Needed: 200 a year of the edging along the front of a carrying case's base. It must stiffen the wall's edge, carry two latches and press into the lid's seal.

Datum: x = 0 at the case's outer face, positive inward; z = 0 at the lid's mating face when latched, positive up; lengths from mid-wall.

- The faced plywood wall fills x = 1.3 to 7.6, with its top edge at z = -3.1.
- The lid has a groove 4.2 mm wide, centred on x = 4.45 and filled flush with 3 mm sponge. Squeeze it 25 to 40%.
- Leave 0.6 mm between the mating faces; the latches draw the lid 0.47 mm lower as they close.
- Latch plates lie on x = 0 down to z = -12.8, then step inward. Flat corner ears lie on x = 0 too.
- 3 mm rivets at z = -8.6: latches at ±171 and ±201, corner pieces at ±272. The corner pieces take over at ±278.
- Foam inside leaves room to x = 9.6 and z = -13.6.
- Each latch pulls up with about 85 N.

A long part with one section and a precise sealing edge suits an aluminium extrusion, sawn square to 556 mm, drilled and anodised.

The section is an upturned channel, 8.9 mm wide and 12 mm high, so it ends just above the step in the latch plates. Its 6.6 mm slot takes the 6.3 mm wall with 0.3 mm for glue and thick plywood. The outer leg is 1.3 mm and the inner 1 mm. Above the panel lies a 2.5 mm web.

On the web stands a tongue 3 mm wide, centred on the lid's groove. Its height is the 0.6 mm gap plus 0.9 mm of squeeze, 1.5 mm in all, which compresses the sponge by 30%. Its edges are rounded to 1 mm so that they do not cut the sponge.

Six 3.1 mm holes pass through both legs. Even if two rivets took a latch's whole 85 N, the bearing stress would be about 7 MPa. A shallow flute runs along the outer face.

The model, in CadQuery:

```python
"""Base front rim.

x runs along the wall from its middle, y up from the rim's own face, which lies at the brief's z = -0.6,
and z outward from the case's outer face.
"""

import cadquery as cq

CASE_L = 592
PLY_T, FACING_T, SKIN = 6, 0.3, 1.3  # plywood, its aluminium facing, and the wall of rims and trims
PANEL_T = PLY_T + FACING_T
RIM_H, RIM_W = 12, PANEL_T + 2 * SKIN
BASE_WEB = 2.5  # from a rim's face to its panel
SEAL_SQUEEZE = 0.9  # keeps 85 N on each latch
RIM_GAP = 0.6  # between the latched rims; the levers take 0.47 of it to pass dead centre
TONGUE_W, TONGUE_H, TONGUE_R = 3, RIM_GAP + SEAL_SQUEEZE, 1
RIM_SLOT = PANEL_T + 0.3  # takes the thickest plywood and its glue
FLUTE_W = 6
FLUTE_D = 0.3
CORNER = 18  # rims and trims end this far from a corner
RIM_RIVET = 8
EAR_RIVET = 24
RIVET_HOLE = 3.1
LATCH_Y = 186
LATCH_PITCH = 30


def pair(x, y):
    return [(-x, y), (x, y)]


def ear_holes(wall):
    return pair(wall / 2 - EAR_RIVET, -RIM_RIVET)


def fitting_holes(middle, pitch, drop):
    return pair(middle - pitch / 2, -drop) + pair(middle + pitch / 2, -drop)


LATCH_HOLES = fitting_holes(LATCH_Y, LATCH_PITCH, RIM_RIVET)
ACROSS_WALL = cq.Plane(origin=(0, 0, 0), xDir=(0, 0, -1), normal=(1, 0, 0))


def bar(x, y, width, height, wall):
    """A bar along the wall, centred on x, y of the rim's section; x runs into the case."""
    return (
        cq.Workplane(ACROSS_WALL)
        .center(x, y)
        .rect(width, height)
        .extrude(wall / 2 - CORNER, both=True)
    )


wall = CASE_L
holes = LATCH_HOLES

slot = bar(SKIN + RIM_SLOT / 2, -BASE_WEB - RIM_H / 2, RIM_SLOT, RIM_H, wall)
flute = bar(0, -RIM_H / 2, 2 * FLUTE_D, FLUTE_W, wall)
tongue = bar(RIM_W / 2, 0, TONGUE_W, 2 * TONGUE_H, wall).edges("|X").fillet(TONGUE_R)

result = (
    bar(RIM_W / 2, -RIM_H / 2, RIM_W, RIM_H, wall)
    .cut(slot)
    .cut(flute)
    .union(tongue)
    .copyWorkplane(cq.Workplane("XY"))
    .pushPoints(holes + ear_holes(wall))
    .hole(RIVET_HOLE)
)
```
